Mount for a standard servo in a closed box; 300 a year. Datum, mm: x up from the box's floor, y from its front, z from its lower end.

The output points to the front at x 14, z 56. The case is 20 x 40.4, z 25.7 to 66.1. The ears' backs are at y 13.4, with holes 49.5 x 10 apart round z 45.9. The front wall leaves no room for a screwdriver.

The floor has M3 threads at y/z 19/11.5, 46/11.5, 46/52 and 29.5/69.6. Two screw heads, 9.5 across and 2.75 high, stand at y 21, z 35.5 and 53.5. The end wall is at z 73, with a recess to z 73.8 that runs from y 8 to 45.3 and up to x 25.7.

The mount goes down 8.5 behind its place and 0.8 nearer the lower end, moves up into the recess, slides forward to two stops at y 13.4 and drops into a nest 1.2 deep. The nest's walls are at z 6.8 and 73.8, and at y 50.7 up to z 57.2, y 36.7 above that. On the way down it passes a socket beyond y 48, above z 59.

A stall pulls the upper ear off the floor with 139 N and presses the lower with 48 N. The 91 N at the servo's finger act 22.4 in front of the ears' backs, and so also tip the servo back with 2.05 N m.

The ear screws can't be reached inside the box, so servo and mount are joined outside and go in together. It is ASA, printed solid on its plate, because the floor screws clamp the plate and the tapping screws cut their thread in the legs.

The plate is 4 mm thick. It is notched round the two screw heads, open to the front so that it can slide, and cut back above z 57 to pass the socket. Two legs, 13 mm deep and 41 mm apart, stand behind the ears, with 2.3 mm pilot holes 11.5 mm deep.

The layers lie parallel to the floor, so the 139 N pulls across them in the upper leg, where a print is weakest. A buttress behind that leg, 21 mm high from the floor, takes a long M3 screw down into the fourth thread. The screw squeezes the buttress's layers together and carries the pull to the floor, but it stands 16.1 mm behind the ears' backs. That lever's 2.24 N m still bend the leg, and so do the 2.05 N m that tip the servo. If this leg took it all, 4.29 N m on a section of 7.2 x 19.6 mm less the screw's hole and the lower pilot hole, 330 mm³, would pull the layers at its front with about 13 MPa. ASA printed solid bears some 20 to 30 MPa across its layers, so the leg holds.

The model, in build123d:

```python
"""Servo cradle. It takes a standard-size servo: a case of 40.4 x 20, and ear holes on 49.5 x 10.

x starts 8 mm below the box's floor; y and z are the brief's.
"""

from build123d import *

BOX_LENGTH = 76
WALL = 3
LEAD_IN = 0.5  # on printed edges that guide a piece in
SLIDE_GAP = 0.3  # a side, between the servo's case and the legs
M3_CLEAR = 3.4
SHAFT_X, SHAFT_Z = 22, 56
CLAMP_Y, CLAMP_Z = 21, 44.5
FLOOR_X = 8  # the box's floor
MOUNT_PITCH = 18
SERVO_LENGTH, SERVO_WIDTH = 40.4, 20
SERVO_UP = 10
SERVO_AXIS = 10.1  # from the nearer end
SERVO_MID = SERVO_AXIS - SERVO_LENGTH / 2
SERVO_HOLES = (49.5, 10)
SERVO_COLLAR_HIGH = 1.6
SPLINE_HIGH = 3.8
SPLINE_TOP = SERVO_UP + SERVO_COLLAR_HIGH + SPLINE_HIGH
HORN_FRONT_Y = -4.5
HUB_T = 6
SOCKET_DEPTH = 3.5
HUB_BACK_Y = HORN_FRONT_Y + HUB_T
EARS_Y = HUB_BACK_Y - SOCKET_DEPTH + SPLINE_TOP
NEST_GAP = 0.2
EAR_RECESS = 0.8
CRADLE_TOP_X, LEG_TOP_X = SHAFT_X - SERVO_WIDTH / 2, SHAFT_X + SERVO_WIDTH / 2
CRADLE_Z = (7, BOX_LENGTH - WALL + EAR_RECESS - NEST_GAP)
CRADLE_BACK_Y, CRADLE_R = 50.5, 3
CRADLE_STEP = (36.5, 57)  # y, z: the plate is cut back to pass the stop socket
CRADLE_SCREWS = [(19, 11.5), (46, 11.5), (46, 52)]  # y, z
LEG_T, LEG_WIDTH = 13, 9
BUTTRESS_T, BUTTRESS_TOP_X = 6.6, 29  # behind the upper leg; the screw through it takes the stalled servo's pull to the floor
BUTTRESS_SCREW = (29.5, 69.6)  # y, z
EAR_PILOT_D, EAR_PILOT_DEPTH = 2.3, 11.5  # for tapping screws 2.9 x 13
FLOOR_POCKET, FLOOR_POCKET_AT = (10, 30), (42.5, 32)  # in y and z; it lightens the cradle
CRADLE_NOTCH = 12  # round the head of each mounting screw


def across(x):
    """A plane parallel to the floor; its sketches read (y, z)."""
    return Plane.YZ.offset(x)


def front(y):
    """A plane parallel to the front; its sketches read (x, z), and its normal points to -y."""
    return Plane.XZ.offset(-y)


def ear_screw_places():
    return [(SERVO_MID + i * SERVO_HOLES[0] / 2, j * SERVO_HOLES[1] / 2) for i in (-1, 1) for j in (-1, 1)]


def cradle_outline():
    with BuildSketch() as outline:
        Polygon((EARS_Y, CRADLE_Z[0]), (CRADLE_BACK_Y, CRADLE_Z[0]), (CRADLE_BACK_Y, CRADLE_STEP[1]), CRADLE_STEP, (CRADLE_STEP[0], CRADLE_Z[1]), (EARS_Y, CRADLE_Z[1]), align=None)
        fillet(outline.vertices().sort_by(Axis.X)[2:], CRADLE_R)
    return outline.sketch


case_z = (SHAFT_Z + SERVO_AXIS - SERVO_LENGTH - SLIDE_GAP, SHAFT_Z + SERVO_AXIS + SLIDE_GAP)
with BuildPart() as cradle:
    with BuildSketch(across(FLOOR_X)):
        add(cradle_outline())
    extrude(amount=CRADLE_TOP_X - FLOOR_X)
    chamfer(cradle.edges().group_by(Axis.X)[0], LEAD_IN)
    with BuildSketch(across(FLOOR_X)):
        with Locations((EARS_Y, CLAMP_Z)):
            RectangleRounded(2 * (CLAMP_Y - EARS_Y) + CRADLE_NOTCH, MOUNT_PITCH + CRADLE_NOTCH, CRADLE_R)
        with Locations(FLOOR_POCKET_AT):
            RectangleRounded(*FLOOR_POCKET, CRADLE_R)
        with Locations(*CRADLE_SCREWS):
            Circle(M3_CLEAR / 2)
    extrude(amount=CRADLE_TOP_X - FLOOR_X, mode=Mode.SUBTRACT)
    with BuildSketch(across(CRADLE_TOP_X)):  # a leg behind each of the servo's ears
        for low, high in ((case_z[0] - LEG_WIDTH, case_z[0]), (case_z[1], CRADLE_Z[1])):
            with Locations((EARS_Y, low)):
                Rectangle(LEG_T, high - low, align=Align.MIN)
    extrude(amount=LEG_TOP_X - CRADLE_TOP_X)
    with BuildSketch(across(CRADLE_TOP_X)):
        with Locations((EARS_Y + LEG_T, case_z[1])):
            Rectangle(BUTTRESS_T, CRADLE_Z[1] - case_z[1], align=Align.MIN)
    extrude(amount=BUTTRESS_TOP_X - CRADLE_TOP_X)
    with Locations(across(BUTTRESS_TOP_X)):
        with Locations(BUTTRESS_SCREW):
            Hole(M3_CLEAR / 2, BUTTRESS_TOP_X - FLOOR_X)
    with Locations(front(EARS_Y)):
        with Locations(*[(SHAFT_X + y, SHAFT_Z + x) for x, y in ear_screw_places()]):
            CounterSinkHole(EAR_PILOT_D / 2, EAR_PILOT_D / 2 + 0.4, EAR_PILOT_DEPTH, 90)

result = cradle.part
```
